A household robot's upper body stands on a column of two upright side plates, each 12 mm thick, with their inner faces 174 mm apart; this cross-piece ties them together and keeps them parallel. Heights count from the floor: each side plate offers M5 clearance holes at 375, 500, 625 and 745 mm on one vertical line, with a place for a 5 mm dowel at 725 (for the rear cross-piece on the right only), and there is room between the deck at 340 and the waist joint at 802. When one arm is held out sideways under load, up to 400 N passes up or down from one plate to the other, and four pieces are needed a year.

A flat plate does this with the least work: 10 mm 6061-T6, laser cut 176 mm wide and 420 mm high, then milled to 174 mm on its two long edges, and drilled and tapped there. A laser leaves the edge of so thick a plate rough and slightly slanted, and these two edges hold the side plates parallel. The 10 mm thickness leaves 2.5 mm beside each M5 thread. The threads are 11 mm deep, and the dowels sit 8 mm deep in reamed holes.

Three windows, 104 mm wide with 20 mm corners, take out about 39% of the plate. They lie between the screw heights, so every screw pulls on a solid rung.

The middle rungs are 28 mm high. If one of them had to pass the whole 400 N, it would bend with 400 x 52 = 20.8 N m, over 10 x 28² / 6 = 1,307 mm³. That is 16 MPa, little for this alloy.

The part in CadQuery (millimetres):

```python
"""Column web."""

import cadquery as cq

SIDES = {1: "left", -1: "right"}
DOWEL = {"d": 5, "sunk": 8}  # pressed into an edge
COLUMN_X = (87, 99)
WEB_T, WEB_Z = 10, (350, 770)  # the column's front and rear webs
WEB_SCREWS, WEB_DOWEL = (375, 500, 625, 745), 725
PITCH = {2.5: 0.45, 3: 0.5, 4: 0.7, 5: 0.8, 6: 1, 8: 1.25, 10: 1.5, 22: 1.5}
TAP_DRILL = {2.5: 2.05, 3: 2.5, 4: 3.3, 5: 4.2, 6: 5, 8: 6.8, 10: 8.5}


def drill(body, heights, d, depth):
    """Holes into both side edges, at each height."""
    for side in SIDES:
        holes = (
            cq.Workplane("YZ", origin=(side * COLUMN_X[0], 0, 0))
            .pushPoints([(0, z) for z in heights])
            .circle(d / 2)
            .extrude(-side * depth)
        )
        body = body.cut(holes)
    return body


def tap(body, heights, m, depth):
    """Blind threads, drilled three pitches deeper."""
    body = drill(body, heights, m, depth)
    return drill(body, heights, TAP_DRILL[m], depth + 3 * PITCH[m])


def dowel_seats(body, heights):
    return drill(body, heights, DOWEL["d"], DOWEL["sunk"])


plate = cq.Workplane("XY", origin=(0, 0, WEB_Z[0])).box(
    2 * COLUMN_X[0], WEB_T, WEB_Z[1] - WEB_Z[0], centered=(True, True, False)
)
for z0, z1 in zip(WEB_SCREWS, WEB_SCREWS[1:]):
    window = (
        cq.Workplane("XY", origin=(0, 0, (z0 + z1) / 2))
        .box(2 * 52, 2 * WEB_T, z1 - z0 - 2 * 14)
        .edges("|Y")
        .fillet(20)
    )
    plate = plate.cut(window)
plate = tap(plate, WEB_SCREWS, 5, 11)
plate = dowel_seats(plate, [WEB_DOWEL])

result = plate
```
